On the back of a battery cabinet, a breaker sits between two tilting fuse carriers. The carriers must stay shut unless the breaker is off, and a technician must be able to keep the breaker off during service. Design the piece that does both.

Datum: the breaker's centre. The piece slides sideways through two guide slots, 57 high and 2.5 wide, in cheeks at x ±84. In its plane the handle is 28 wide. It lies 2.8 to 8.7 below centre when off, and as far above when on; between them it sweeps through. The carriers cover x 20 to 70 on both sides, up to 21 above centre, and end 2 in front of the piece. One M4 thread is available at x 96, level with the guides. It's handled by hand, indoors. 2,000 a year.

The handle itself can be the key, so a flat plate is enough: 1.5 mm DC01, laser-cut, deburred and powder-coated. It measures 206 × 56 and has 0.5 play all round in the guide slots.

It lies across both carriers. A window of 32 × 32 round the breaker's centre lets the handle work, with 2 spare on each side. From the window a gate 10 high runs out through one end, between 0.5 and 10.5 below centre. A handle that is off passes through it with more than 1.5 to spare. One that is on stands at least 2.8 above centre and blocks the plate.

Two 4.5 holes lie 10 apart. Screwed on by the first, the plate leaves the handle free. By the second, it sits 10 to the side, so 8 of the handle's width is caught in the gate and the breaker can't be switched on. While the plate is out, only the instructions keep the breaker off.

With its window and holes on its centre line, the plate also fits turned over, top to bottom: its gate then lies 0.5 to 10.5 above centre, so the plate slides in and out with the breaker on, and the second hole holds the breaker on. So the plate's middle lies 5 above the breaker's centre, and the window, gate and holes sit 5 lower in the plate. The guard's designer is asked to move the guide slots up by 5 to suit; the thread stays level with the breaker's centre. Turned over, the plate's gate lies 10.5 to 20.5 above centre, and the handle blocks the plate both on and off. Below the window 7 of the plate is left, which carries only the arm under the gate.

The guard that carries the cheeks must also fit only one way up. With its four screws at x ±60, it can be put on upside down; the slots then lie 10 too low and let the turned plate in with the breaker on. Its designer and the rear panel's are asked to move the two lower screws, with their threads, to x ±55: upside down, every hole then misses its thread by 5. The model below shows neither the guide slots nor the guard.

All outline corners have a radius of 2 for the hand.

The model, in CadQuery:

```python
"""Fuse hatch. Holds both fuse carriers shut. The handle works in its window; the gate that leads out of the window lies level with the handle when off.
The origin is the breaker's centre, but x runs the other way: the thread at x 96 lies at x -96 here."""

import cadquery as cq

FRAME = 1.5
CLEAR = {3: 3.4, 4: 4.5, 5: 5.5, 6: 6.6, 8: 9}
HATCH = (206, 56)
HATCH_RISE = 5  # the plate's middle above the breaker's centre: turned over, the plate is stopped by the handle
HATCH_WINDOW = (32, 32)
HATCH_GATE = (-10.5, -0.5)
HATCH_CORNER = 2
HATCH_SCREW_X, HATCH_LOCK = 96, 10  # screwed on by its second hole, it holds the breaker off

hatch = (
    cq.Workplane("XY")
    .moveTo(0, HATCH_RISE)
    .rect(*HATCH)
    .moveTo(0, 0)
    .rect(*HATCH_WINDOW)
    .extrude(FRAME)
    .faces(">Z")
    .workplane(origin=(0, 0, 0))
    .moveTo(HATCH[0] / 2, sum(HATCH_GATE) / 2)
    .rect(HATCH[0], HATCH_GATE[1] - HATCH_GATE[0])
    .cutThruAll()
    .edges("|Z")
    .fillet(HATCH_CORNER)
    .faces(">Z")
    .workplane(origin=(0, 0, 0))
    .pushPoints([(x - HATCH_SCREW_X, 0) for x in (0, HATCH_LOCK)])
    .hole(CLEAR[4])
)

result = hatch
```
